- Holds the mains cord inside a desk fan's housing, so that a 60 N pull from outside does not reach the terminals.
- The cord is two cores, each 2.4 mm thick, lying side by side.
- Datum: the tops of two bosses, 6 mm wide and 13 mm apart, for ST2.9 screws. The cord runs between them, square to the line that joins them.
- Below the cord stand two saddles, 6 mm long across the cord and 1.5 mm thick, centred 3.3 mm to each side of that line. Their tops are 1.8 mm below the datum.
- It works beside live parts and a hot motor, and must not cut the insulation.
- One per fan, 50,000 a year.

A straight pinch would need a hard squeeze to hold 60 N. This clamp also bends the cord. It is a bar with a rib 1.5 mm deep in the middle, which pushes the cores down between the two saddles.

Screwed flat on its bosses, the bar leaves 1.8 mm over each saddle for cores of 2.4 mm, a squeeze of 0.6 mm that does not depend on how hard the screws are driven. The bar is 8.1 mm wide, just enough to cover both saddles, 20.5 mm long and 2 mm thick.

The cores are bent and squeezed against the rib's lower edges and the two long edges of the bar's underside. Left sharp, these could cut the insulation, so the rib's lower edges and the whole rim of the underside are rounded to 0.5 mm. The top edges of the saddles are sharp too, and could cut from below. The housing's designer is asked to round them to 0.5 mm before its mould is made, and to keep the saddles' height.

Near live parts and heat, it is PA6 with 30% glass, grade V0, which stays stiff when warm. The plain shape, with two 3.3 mm holes, comes from a two-plate mould without slides. The 60 N pull still has to be tested.

The part in FreeCAD (millimetres):

```python
"""Cord clamp."""

import FreeCAD as App
import Part
from FreeCAD import Vector

SCREW_HOLE = 3.3
CLAMP_PITCH = 13
CLAMP_T = 2
SADDLE_Y, SADDLE_L, SADDLE_T = 3.3, 6, 1.5  # the cord is bent over two saddles and under a rib
EDGE_R = 0.5  # where the cord is pressed against the clamp, so that it isn't cut


def bottom_edges(shape):
    return min(shape.Faces, key=lambda f: f.CenterOfMass.z).Edges


rib = Part.makeBox(SADDLE_L, SADDLE_T, SADDLE_T, Vector(-SADDLE_L / 2, -SADDLE_T / 2, -SADDLE_T))
rib = rib.makeFillet(EDGE_R, bottom_edges(rib))

length = CLAMP_PITCH + 7.5
width = 2 * SADDLE_Y + SADDLE_T
clamp = Part.makeBox(length, width, CLAMP_T, Vector(-length / 2, -width / 2, 0))
corners = [e for e in clamp.Edges if abs(e.Vertexes[0].Z - e.Vertexes[-1].Z) > CLAMP_T / 2]
clamp = clamp.makeFillet(3, corners)
clamp = clamp.makeFillet(EDGE_R, bottom_edges(clamp))
for x in (-CLAMP_PITCH / 2, CLAMP_PITCH / 2):
    clamp = clamp.cut(Part.makeCylinder(SCREW_HOLE / 2, CLAMP_T + 2, Vector(x, 0, -1)))
clamp = clamp.fuse(rib).removeSplitter()

result = clamp
Part.show(result)
```
